This wheel shows the last digits of a pipette's volume, 10 µL a turn, readable to 0.5 µL. It also clicks, and drives the tens wheel. Heights are from the frame's thrust face.

- Frame: 10.2 mm hole, 2.2 mm deep, below zero; 15.4 mm bore above.
- Carry pinion: eight teeth, module 0.7, axis 9.8 mm away. Four teeth start at 2.7 mm, four at 3.9 mm. It must make a quarter turn per turn of the wheel and be held in between.
- Two number wheels, bores 10.1 to 10.2 mm, turn on this part from 4.8 to 16.7 mm.
- Collet: bore 10.0 mm at 16.7 mm, narrowing to 9.6 mm at 35.3 mm. Above it two sprung pawls, 3 mm long, have 0.3 mm teeth at 7.2°, shaped for 9.1 mm across when free.
- Volume screw's head: 7 mm, inside, up to 16 mm.
- Plunger rod: 3 mm hexagon, slides through and turns the wheel.
- Ceiling: 39.8 mm.
- Around the axis: the reading window is opposite the pinion, and the two pawls stand at 90° to both.

Steam, 121 °C; 4,000 a year.

Dial, carry and click must keep step with each other, so they are one moulding: a 15 mm drum on a hub 41.1 mm long. PVDF bears the steam and slides well in the small bearings.

Fifty ticks on the drum stand π x 15 / 50 = 0.94 mm apart and mean 0.2 µL each, finer than the 0.5 µL asked. Ticks alone could not be read as a volume, so every fifth has its digit, 0 to 9, rising clockwise seen from the hub's top, with the midpoint between 9 and 0 opposite the carry's notch. The pinion's long teeth ride on the drum's top 0.9 mm and would rub digits off there, which leaves 1.5 mm above the ticks. With their height round the drum, digits 1.2 mm wide and 2.4 mm high fit, 0.2 mm clear of the ticks and 0.1 mm of the teeth. They are upright with the hub's top to the left, where the wheels for tens and hundreds stand. The mould opens along the axis and could not release them, so an ultraviolet laser marks them afterwards, up to 0.05 mm deep, and darkens the ticks too. Titanium dioxide in the PVDF turns dark under it, and steam cannot lift such a mark as it could ink. The laser's fumes contain hydrogen fluoride and must be extracted. Fifty serrations at the hub's top match the pawls' 7.2°, one click a tick. They are 9.3 mm across, so the pawls press in by 0.1 mm.

Two teeth on the drum's upper end move the pinion two of its eight teeth, a quarter turn. A notch between them lets a long tooth through. For the rest of the turn the long teeth ride on the drum and cannot rotate.

The hub tapers from 10 to 9.3 mm as draft and is the axle of both number wheels. It is hollow for the screw's head, with about 1.2 mm of wall there. Only its top 5 mm has the hexagon, 3.05 mm across flats. A ring-shaped recess under the drum avoids a thick section.

CAD program (FreeCAD, mm):

```python
"""Units wheel. X runs up its axis, with the frame's thrust face at x = 1.07; the carry pinion lies toward -Z."""

import math

import FreeCAD as App
import Part
from FreeCAD import Vector

SOCKET_AF = 3.05
WHEEL_X, WHEEL_PITCH, DRUM_R, DRUM_L, TOOTH_L, HUB_R, TICKS = 156.6, 5.9, 7.5, 3.6, 1.1, 5, 50
WHEEL_TOOTH = ((6, 0.58), (7, 0.48), (DRUM_R - 0.005, 0.24))
DRUM_TOP, HUB_L = TOOTH_L + DRUM_L, WHEEL_PITCH - 0.03
CARRY_NOTCH_L = 1.2
HEXAGON_L = 5
COLLET_X = WHEEL_X + 3 * WHEEL_PITCH + 0.1
HUB_TOP = 197
PAWL_X = 193
CLICK_R = 4.65
CLICK_DEPTH = 0.3
DIGIT_X, DIGIT_W, DIGIT_H, DIGIT_LINE, DIGIT_DEPTH = 3.1, 1.2, 2.4, 0.25, 0.05
DIGITS = ("abcdef", "bc", "abdeg", "abcdg", "bcfg", "acdfg", "acdefg", "abc", "abcdefg", "abcdfg")  # strokes: a to f clockwise from the top, g across the middle

ORIGIN, AXIS = Vector(0, 0, 0), Vector(1, 0, 0)


def across(x, outline):
    """A face square to the pipette's axis at x, from an outline of (y, z)."""
    points = [Vector(x, y, z) for y, z in outline]
    return Part.Face(Part.makePolygon(points + points[:1]))


def turned(*outline):
    """Revolves an outline of (x, radius) about the X axis."""
    points = [Vector(x, r, 0) for x, r in outline]
    return Part.Face(Part.makePolygon(points + points[:1])).revolve(ORIGIN, AXIS, 360)


def hexagon(af, x0, x1):
    r = af / 2 / math.cos(math.pi / 6)
    corners = [(r * math.cos(k * math.pi / 3), r * math.sin(k * math.pi / 3)) for k in range(6)]
    return across(x0, corners).extrude(Vector(x1 - x0, 0, 0))


def teeth(shape, hub, angles, x0, x1):
    """A hub with teeth at angles that count from -Z."""
    left, right = ([Vector(x0, r, side * w) for r, w in shape] for side in (1, -1))
    outline = Part.Wire([
        Part.Arc(*left).toShape(),
        Part.LineSegment(left[-1], right[-1]).toShape(),
        Part.Arc(*right).toShape(),
        Part.LineSegment(right[0], left[0]).toShape(),
    ])
    tooth = Part.Face(outline).extrude(Vector(x1 - x0, 0, 0))
    disc = Part.makeCylinder(hub, x1 - x0, Vector(x0, 0, 0), AXIS)
    return disc.multiFuse([tooth.rotated(ORIGIN, AXIS, angle - 90) for angle in angles])


def digit(value):
    """The cut for a digit at +Y, upright with the hub's top to the left."""
    w, h = (DIGIT_W - DIGIT_LINE) / 2, (DIGIT_H - DIGIT_LINE) / 2
    strokes = {  # left, low, right, high
        "a": (-w, h, w, h), "b": (w, 0, w, h), "c": (w, -h, w, 0), "d": (-w, -h, w, -h),
        "e": (-w, -h, -w, 0), "f": (-w, 0, -w, h), "g": (-w, 0, w, 0),
    }
    boxes = []
    for name in DIGITS[value]:
        left, low, right, high = strokes[name]
        corner = Vector(DIGIT_X - right - DIGIT_LINE / 2, DRUM_R - 0.5, low - DIGIT_LINE / 2)
        boxes.append(Part.makeBox(right - left + DIGIT_LINE, 1, high - low + DIGIT_LINE, corner))
    return boxes[0].multiFuse(boxes[1:]).cut(Part.makeCylinder(DRUM_R - DIGIT_DEPTH, DRUM_TOP, ORIGIN, AXIS))


def drum(ticks):
    """A digit drum with its ticks and digits, and the notch and two teeth that make the carry."""
    body = turned((TOOTH_L, 0), (TOOTH_L, DRUM_R - 0.04), (DRUM_TOP - CARRY_NOTCH_L, DRUM_R), (DRUM_TOP, DRUM_R), (DRUM_TOP, 5.8), (HUB_L, 5.8), (HUB_L, 0))
    mark = Part.makeBox(1.2, 0.4, 0.3, Vector(TOOTH_L, DRUM_R - 0.2, -0.15))
    marks = [mark.rotated(ORIGIN, AXIS, 90 + 360 * k / ticks) for k in range(ticks)]
    body = body.cut(Part.makeCompound(marks))
    digits = [digit(k).rotated(ORIGIN, AXIS, 90 - 36 * k) for k in range(10)]  # marked by laser after moulding
    body = body.cut(Part.makeCompound(digits))
    body = body.fuse(teeth(WHEEL_TOOTH, 6.15, (9, 27), DRUM_TOP, DRUM_TOP + TOOTH_L)).removeSplitter()
    notch = across(DRUM_TOP - CARRY_NOTCH_L, [(6.2, -0.4), (7.6, -0.95), (7.6, 0.95), (6.2, 0.4)])
    notch = notch.extrude(Vector(CARRY_NOTCH_L, 0, 0))
    return body.cut(notch.rotated(ORIGIN, AXIS, 18 - 90))


def clicks(tip, x0, x1):
    """The hub's serration, with a groove at +Y and -Y."""
    corners = []
    for k in range(2 * TICKS):
        r, angle = tip - CLICK_DEPTH * (k % 2 == 0), math.pi * k / TICKS
        corners.append((r * math.cos(angle), r * math.sin(angle)))
    return across(x0, corners).extrude(Vector(x1 - x0, 0, 0))


ceiling, top = COLLET_X - WHEEL_X, HUB_TOP - WHEEL_X

wheel = drum(TICKS)  # a tick is 0.2 µL
wheel = wheel.fuse(turned((-0.7, 0), (-0.7, HUB_R), (HUB_L, HUB_R), (top, CLICK_R + 0.02), (top, 0))).removeSplitter()
wheel = wheel.cut(turned((-0.7, 0), (-0.7, 3.9), (ceiling, 3.7), (top - HEXAGON_L - 1, 3.2), (top - HEXAGON_L + 1, 0)))
wheel = wheel.cut(hexagon(SOCKET_AF, top - HEXAGON_L - 1, top))
wheel = wheel.cut(turned((TOOTH_L, HUB_R), (TOOTH_L, 6.3), (DRUM_TOP - 1.8, 6.2), (DRUM_TOP - 1.8, HUB_R + 0.1)))
clicks_x = PAWL_X - 0.5 - WHEEL_X
ring = Part.makeCylinder(HUB_R, top - clicks_x, Vector(clicks_x, 0, 0), AXIS)
wheel = wheel.cut(ring.cut(clicks(CLICK_R, clicks_x, top)))

result = wheel.removeSplitter()
Part.show(result)
```
